This closes the drawer opening in an aircraft's left wall and is seen from outside, so it must match the body. Datum on the wall's outer face: u along it from the hub axis, positive toward the tail, v up it from the ground.

The opening spans u = ±129, v = 183 to 259.5. Behind its ends are wooden end walls out to u = ±132. Below it a wooden rail holds two M4 nuts at (±96, 171). A hanger's foot begins at v = 264.

The drawer's floor, 3 mm thick, meets the front 6° off square, with 24 mm tongues at u = ±45, v = 186.4. Two upright brackets, 3 mm thick, have 24 mm tongues at u = ±116.5, v = 226.

The battery's leads come out at u = 98, between v = 198 and 224, with a plug of 14 x 29 mm section already fitted. The loaded drawer weighs 2.2 kg and must stay in when the aircraft is carried on its side. It is opened by hand, without tools. 30 a year.

I lay the front on the wall instead of fitting it into the opening. It then stops the drawer by itself, and the formed wall needn't be cut to a close fit. It is 3 mm plywood, laser-cut and painted.

At 264 x 103 mm it laps the opening by 3 mm at each end, where the end walls back the skin, and by about 3.5 mm at the top. The hanger's foot allows little more there. At the bottom it runs down 23 mm to reach the rail.

Two 4.5 mm holes there take M4 thumb screws. On its side the drawer pulls with 22 N, 11 N a screw.

The drawer is pulled out by a 25 mm finger hole at u = 0, v = 212, where the battery stands about 60 mm behind it. Without the hole there are only the front's 3 mm edges to hold once the screws are out, and a hand would soon pull at the battery's leads instead.

The floor's slots are 3.5 mm high for a 3 mm tongue, because a laser cuts square and the tongue enters at 6°. The brackets' slots are upright and need only 0.2 mm of play.

The window for the leads is 18 x 36 mm with rounded corners, so the 14 x 29 mm plug passes through when a battery is changed.

The model, in build123d:

```python
"""Drawer front."""

import math
from build123d import *

def cos(degrees):
    return math.cos(math.radians(degrees))


def tan(degrees):
    return math.tan(math.radians(degrees))


M4_CLEAR = 4.5
LEAN = 6
BAY = 132
PLY, TENON, TENON_PLAY = 3, 24, 0.1
TRAY_Z = 184
TRAY_TENON_X = 45
FRONT_V, FRONT_CORNER, FRONT_WINDOW, FRONT_WINDOW_V = (160, 263), 6, (18, 36, 4), 212  # the main plug passes through the window
THUMB_X = 96
THUMB_V = 171
CHEEK_X = 115
CHEEK_TENON_V = 226
FUSE_AT = (-98, 42)
FINGER_D = 25  # hole by which the drawer is pulled out, level with the window

play, tray_v = 2 * TENON_PLAY, (TRAY_Z + PLY / 2) / cos(LEAN) - PLY / 2 * tan(LEAN)
with BuildPart() as part:
    with BuildSketch():
        with Locations((0, sum(FRONT_V) / 2)):
            RectangleRounded(2 * BAY, FRONT_V[1] - FRONT_V[0], FRONT_CORNER)
        with Locations((-TRAY_TENON_X, tray_v), (TRAY_TENON_X, tray_v)):
            Rectangle(TENON + play, PLY * (1 + tan(LEAN)) + play, mode=Mode.SUBTRACT)
        with Locations(*[(side * (CHEEK_X + PLY / 2), CHEEK_TENON_V) for side in (-1, 1)]):
            Rectangle(PLY + play, TENON + play, mode=Mode.SUBTRACT)
        with Locations((-FUSE_AT[0], FRONT_WINDOW_V)):
            RectangleRounded(*FRONT_WINDOW, mode=Mode.SUBTRACT)
        with Locations((-THUMB_X, THUMB_V), (THUMB_X, THUMB_V)):
            Circle(M4_CLEAR / 2, mode=Mode.SUBTRACT)
        with Locations((0, FRONT_WINDOW_V)):
            Circle(FINGER_D / 2, mode=Mode.SUBTRACT)
    extrude(amount=PLY)

result = part.part
```
